Two hand levers, one on each side of a corkscrew, lift its ringed stem as they are pressed down, which makes 400,000 a year. From the pivot, a 4.8 mm rivet, the stem's axis is 16.4 mm inboard; its rings are 10.6 mm across on a 5.4 mm core at 6.6 mm pitch with 3.6 mm gaps, and at rest two gaps are centred 3.4 mm above and 3.2 mm below pivot level. The lever runs in a fork slot 3.95 mm wide at its inner end and 4.14 mm at the pivot, with room for a 13.8 mm radius, and swings 153.5° up from rest against a post face 1.5 mm inboard; it must put 200 N into the stem, 300 N in misuse, for at most 50 N from a wet hand, and look bright.

Teeth 30° apart on a 6.6 mm pitch give a pitch radius of 12.6 mm. With the hand 80 mm out, 200 N on the stem takes 200 × 12.6 / 80 = 31.5 N, which leaves room for friction.

Zinc die casting gives teeth, arm and paddle in one shot, ready for chrome. The shape is symmetric about the parting, so the same part turned over serves the other side.

Seven teeth span 180° and cover the swing. They reach 13.3 mm, which clears the core by 0.4 mm and the slot by 0.5 mm. At 300 N a root of 2.6 × 3.5 mm sees about 190 MPa, close to zinc's yield of 220, so the feet are rounded.

A pad 3.7 mm thick round the 5 mm hole steadies the lever in the fork. The arm, 7.3 × 3.5 mm, sees about 90 MPa in normal use, friction included. Toward the tip it curves outward and widens to a 9 mm paddle for the fingers.

The model, in CadQuery:

```python
"""Wing: origin on the pivot, stem toward -X, arm hanging straight. At rest against the post it leans 2.5° in from there."""

from math import cos, hypot, radians, sin, sqrt, tan
import cadquery as cq

inside_r = 0.4  # small inside corners of the castings
tooth_step = 30
pivot_d = 5
wing_t, wing_draft, wing_edge = 3.5, 2, 0.45
pad_d, pad_t, pivot_chamfer = 9, 3.7, 0.3
tip_r, root_r = 13.3, 10
tooth_tip_w, tooth_root_w, tooth_edge, tooth_foot = 2.2, 2.6, 0.8, 1.2
last_tooth = 17
teeth = 7
nape_angle, shoulder, flank_end, flank_r = -6, (13.7, -2.3), -9.3, 12
arm_in, arm_out, throat, throat_r, knee = 0.7, 8, -5.4, 6, -49
paddle_rows = [(knee, arm_in, arm_out, wing_edge, wing_t), (-52, 1.2, 8.2, 0.5, 3.5), (-55, 2.2, 8.8, 0.5, 3.7), (-58, 3.6, 9.8, 0.6, 4.1),
               (-62, 5.7, 11.3, 0.7, 5.1), (-66, 7.6, 12.8, 0.9, 6.4), (-70, 9, 13.9, 1.1, 7.7), (-74, 10.2, 14.6, 1.3, 8.6), (-78, 10.9, 14.9, 1.5, 9),
               (-82, 11.3, 14.6, 1.4, 8.4), (-85, 11.4, 14.1, 1.2, 6.8), (-87, 11.4, 13.5, 0.9, 4.6), (-88, 11.8, 12.8, 0.4, 2)]


def polar(r, angle, across=0):
    c, s = cos(radians(angle)), sin(radians(angle))
    return r * c - across * s, r * s + across * c


def root_middle(a, b):
    """The middle of the root circle's arc from a to b."""
    x, y = a[0] + b[0], a[1] + b[1]
    return x * root_r / hypot(x, y), y * root_r / hypot(x, y)


def root_round(start, end, r):
    """The round between a line and the root circle (r < 0: inside the circle): its end on the line, middle and end on the circle."""
    along = (cq.Vector(*end) - cq.Vector(*start)).normalized()
    across = cq.Vector(-along.y, along.x)
    off = cq.Vector(*start).dot(across) + r
    centre = across * off + along * sqrt((root_r + r) ** 2 - off**2)
    out = centre.normalized()
    return [(p.x, p.y) for p in (centre - across * r, centre - (across + out).normalized() * r, out * root_r)]


def paddle_section(z, inner, outer, edge, width):
    """The paddle across: drafted from the parting like the arm, with its edges rounded."""
    lean = width / 2 * tan(radians(wing_draft))
    points = [(inner, 0), (inner + lean, -width / 2), (outer - lean, -width / 2), (outer, 0), (outer - lean, width / 2), (inner + lean, width / 2)]
    section = cq.Face.makeFromWires(cq.Wire.makePolygon([cq.Vector(x, y, z) for x, y in points], close=True))
    return section.fillet2D(edge, [v for v in section.Vertices() if abs(v.Y) > 0.1]).outerWire()


# hub with its end shoulder, arm and teeth
heel, nape = polar(root_r, last_tooth + (teeth - 0.5) * tooth_step), polar(root_r, nape_angle)
arm_end = knee - 1  # the arm is drawn past the knee and trimmed square there
heel_round = root_round((arm_in, throat), heel, -0.6)
nape_round = root_round(nape, shoulder, inside_r)
tooth_tip = (tip_r, tooth_tip_w / 2)
half_tooth = [tooth_tip, *root_round((root_r - 0.5, tooth_root_w / 2), tooth_tip, tooth_foot)]
corners = [((arm_out, flank_end), flank_r), ((arm_in, throat), throat_r), (shoulder, 0.6)]

outline = cq.Workplane("XY").moveTo(*nape_round[2])
root_end = nape_round[2]
for k in range(teeth):
    angle = last_tooth + k * tooth_step
    low = [polar(x, angle, -y) for x, y in half_tooth]
    high = [polar(x, angle, y) for x, y in half_tooth]
    outline = (
        outline.threePointArc(root_middle(root_end, low[3]), low[3])
        .threePointArc(low[2], low[1])
        .lineTo(*low[0])
        .lineTo(*high[0])
        .lineTo(*high[1])
        .threePointArc(high[2], high[3])
    )
    root_end = high[3]
    corners += [(low[0], tooth_edge), (high[0], tooth_edge)]
outline = (
    outline.threePointArc(root_middle(root_end, heel_round[2]), heel_round[2])
    .threePointArc(heel_round[1], heel_round[0])
    .lineTo(arm_in, throat)
    .lineTo(arm_in, arm_end)
    .lineTo(arm_out, arm_end)
    .lineTo(arm_out, flank_end)
    .lineTo(*shoulder)
    .lineTo(*nape_round[0])
    .threePointArc(nape_round[1], nape_round[2])
    .close()
)

side = cq.Face.makeFromWires(outline.val())
for (x, y), r in corners:
    side = side.fillet2D(r, [min(side.Vertices(), key=lambda v: hypot(v.X - x, v.Y - y))])

wing = (
    cq.Workplane("XZ")
    .placeSketch(cq.Sketch().face(side.outerWire()))
    .extrude(wing_t / 2, taper=wing_draft)
    .cut(cq.Workplane("XY", origin=(0, 0, knee)).rect(4 * arm_out, 4 * wing_t).extrude(-2))
    .faces("<Y")
    .edges("not <Z")
    .fillet(wing_edge)
)

# a pad round the pivot takes up the fork's width
pad = cq.Workplane("XZ").circle(pad_d / 2).extrude(pad_t / 2, taper=wing_draft)
wing = wing.union(pad).mirror("XZ", union=True)

# paddle
paddle = cq.Solid.makeLoft([paddle_section(*row) for row in paddle_rows])
wing = wing.union(cq.Workplane(obj=paddle))

# pivot hole, with a lead for the rivet
wing = (
    wing.cut(cq.Workplane("XZ").circle(pivot_d / 2).extrude(wing_t, both=True))
    .edges("%CIRCLE")
    .filter(lambda e: abs(e.radius() - pivot_d / 2) < 1e-4)
    .chamfer(pivot_chamfer)
)

result = wing
```
